- Lower half of a drone's removable battery case. Children carry the pack loose, so nothing may reach the cell.
- Datum: x from the centreline, y aft, z up from the ground, in mm, pack in place.
- The pack slides in from the tail on a deck at z 19.5, between walls at x ±15, up to stops at y −20.1.
- The deck has a slot, x ±6.3, open aft. It begins in a wider window, x ±10, from y 18.5 to 28.5.
- Catch: a wall under the slot, top at z 15.2, front face at y 49.2. Behind it, from y 50.4, is room for a fingertip, x ±9.
- Inside: a pouch cell, 27 x 62 x 10.4, centred at y 13.5, on 0.8 mm foam.
- The lid meets the rim at z 33.4 and stays shut for good. It holds a 24 mm wide circuit board, underside z 32.6, with a USB socket at the tail that a crooked plug can press down.
- 20,000 a year, plus spares.

A latch cut out of the case wall would open a way to the cell. I hang it outside instead: a tongue under the closed floor, on a short hollow keel that runs in the deck's slot. ABS is springy enough for it and welds well by ultrasound, so the rim has a fine step, 0.6 mm wide, for the lid's weld.

The tongue is 12 mm wide and tapers from 2 to 1.5 mm. Its barb overlaps the catch by 1.2 mm, 18 mm from the root, so snapping in strains the root by 1.5 x 2 x 1.2 / 18² = 1.1 %. A lip at its end reaches down into the finger room, to lift and pull by.

The tub is 29.6 mm wide, 0.2 clear of each wall, with 1 mm walls and a bevel under its nose to climb onto the deck. Ribs behind the cell stop it from sliding aft and stand right under the board, where they prop it when a USB plug presses down. The mould needs one slide, from the rear, for the gap over the tongue.

The model, in OpenSCAD:

```openscad
// Pack base.

$fn = 96;

WALL = 1.2;
THIN = 1.0;
SLIP = 0.1;
DRAFT = 0.7;
RIB_DRAFT = 0.55;
LOW_SEAM = 15.2;
DECK_Z = 19.5;
GRIP_Y = 50.4;
PACK_X = 14.8;
PACK_YS = [-20, 55.8];
PACK_SEAM = 33.4;
PACK_CHAMFER = 1.2;
WELD_W = 0.6;
WELD_T = 0.17;
CELL = [27, 62, 10.4];
CELL_Y = 13.5;
CHARGER_W = 24;
CHARGER_T = 0.8;
// the tongue tapers from its root to its lip; 4 N lift it
LATCH_W = 12;
LATCH_T = [2, 1.5];
LATCH_Z = LOW_SEAM + SLIP;
KEEL_YS = [20, 31];
CATCH_Y = GRIP_Y - WALL;
BARB = 1.3;
BARB_GAP = 0.2;
LIP_Y = 54.4;
LIP_Z = 12;
PROP_X = 2.3;
FAR = 100;
EPS = 0.001;

function taper(height, draft = DRAFT) = abs(height) * tan(draft);

module span(a0, a1, b0, b1) {
    translate([a0, b0]) square([a1 - a0, b1 - b0]);
}

// Extrudes a convex outline from start to end, narrowing by the draft; it has its drawn size at true_at, or at start.
module prism(start, end, draft = DRAFT, true_at = undef) {
    level = is_undef(true_at) ? start : true_at;
    hull()
        for (z = [start, end])
            translate([0, 0, z == max(start, end) ? z - EPS : z])
                linear_extrude(EPS)
                    offset(delta = sign(start - end) * (z - level) * tan(draft))
                        children();
}

// A (y, z) outline taken through the whole width.
module across(corners, half = FAR) {
    rotate([90, 0, 90])
        linear_extrude(2 * half, center = true)
            polygon(corners);
}

// The pack's outline; its corners are arcs that bulge from a chamfer.
module pack_plan(inset = 0) {
    leg = 2 - inset * (2 - sqrt(2));
    bow = 0.58 * leg / 2;
    r = (leg * leg / 2 + bow * bow) / (2 * bow);
    sweep = asin(leg / sqrt(2) / r);
    centre = inset + leg / 2 + (r - bow) / sqrt(2);  // from each side of the pack
    x = PACK_X - centre;
    y0 = PACK_YS[0] + centre;
    y1 = PACK_YS[1] - centre;
    steps = $fn / 4;
    polygon([
        for (c = [[x, y0, -45], [x, y1, 45], [-x, y1, 135], [-x, y0, 225]])
            for (i = [0 : steps])
                let (a = c[2] + sweep * (2 * i / steps - 1))
                    [c[0] + r * cos(a), c[1] + r * sin(a)]
    ]);
}

// The base's outside or its room, with the lead-in under its nose.
module pack_tub(inset = 0) {
    y = PACK_YS[0] + inset;
    z = DECK_Z + inset;
    size = PACK_CHAMFER - inset * 0.6;
    difference() {
        prism(PACK_SEAM, z, RIB_DRAFT) pack_plan(inset);
        across([[y - 1, z - 1], [y + 0.13 + size + 1, z - 1], [y - 1, z + size + 1.13]]);
    }
}

// The room between the floor and the latch's tongue; a slide forms it from the rear.
module latch_gap() {
    root = KEEL_YS[1];
    end = LIP_Y + WALL;
    across([
        [root, LATCH_Z + LATCH_T[0]],
        [end, LATCH_Z + LATCH_T[1]],
        [FAR, LATCH_Z + LATCH_T[1] - taper(FAR - end)],
        [FAR, DECK_Z + taper(FAR - end, RIB_DRAFT)],
        [root, DECK_Z - taper(end - root, RIB_DRAFT)]
    ], LATCH_W / 2 + 0.2);
}

module keel_room() {
    prism(DECK_Z + THIN + 0.5, LATCH_Z + 1.5)
        offset(delta = -1.5)
            span(-LATCH_W / 2, LATCH_W / 2, KEEL_YS[0], KEEL_YS[1]);
}

// latch: a tongue on a hollow keel, with a barb and a lip to lift and pull by
module latch() {
    x = LATCH_W / 2;
    front = KEEL_YS[0];
    face = CATCH_Y - BARB_GAP;
    difference() {
        prism(DECK_Z + 0.5, LIP_Z, true_at = LATCH_Z)
            polygon([
                [x - 1, front], [x, front + 2], [x, LIP_Y + WALL],
                [-x, LIP_Y + WALL], [-x, front + 2], [1 - x, front]
            ]);
        across([
            [front - 1, LATCH_Z + 1.2],
            [front + 2, LATCH_Z],
            [face - 4, LATCH_Z],
            [face - 0.6, LATCH_Z - BARB],
            [face - 0.02, LATCH_Z - BARB],
            [face, LATCH_Z],
            [LIP_Y - 0.1, LATCH_Z],
            [LIP_Y, LIP_Z - 1],
            [front - 1, LIP_Z - 1]
        ]);
        latch_gap();
    }
}

// ribs that stop the cell, part its leads and prop the charge board under its socket
module ribs() {
    cell_end = CELL_Y + CELL[1] / 2 + 0.3;
    top = PACK_SEAM - CHARGER_T;
    for (side = [0, 1])
        mirror([side, 0, 0]) {
            prism(DECK_Z + 0.5, top, RIB_DRAFT, true_at = top)
                span(CHARGER_W / 2 - 1.5, PACK_X - THIN + 0.4, cell_end, cell_end + 1);
            prism(DECK_Z + 0.5, top, RIB_DRAFT, true_at = top)
                span(PROP_X - 0.5, PROP_X + 0.5, cell_end, PACK_YS[1] - 0.6);
        }
}

// A closed tub; the latch lies outside it, under the floor.
module pack_base() {
    difference() {
        union() {
            latch();
            pack_tub();
        }
        pack_tub(THIN);
        keel_room();
        translate([0, 0, PACK_SEAM - WELD_T])
            linear_extrude(WELD_T + 1)
                pack_plan(THIN - WELD_W);
    }
    ribs();
}

pack_base();
```
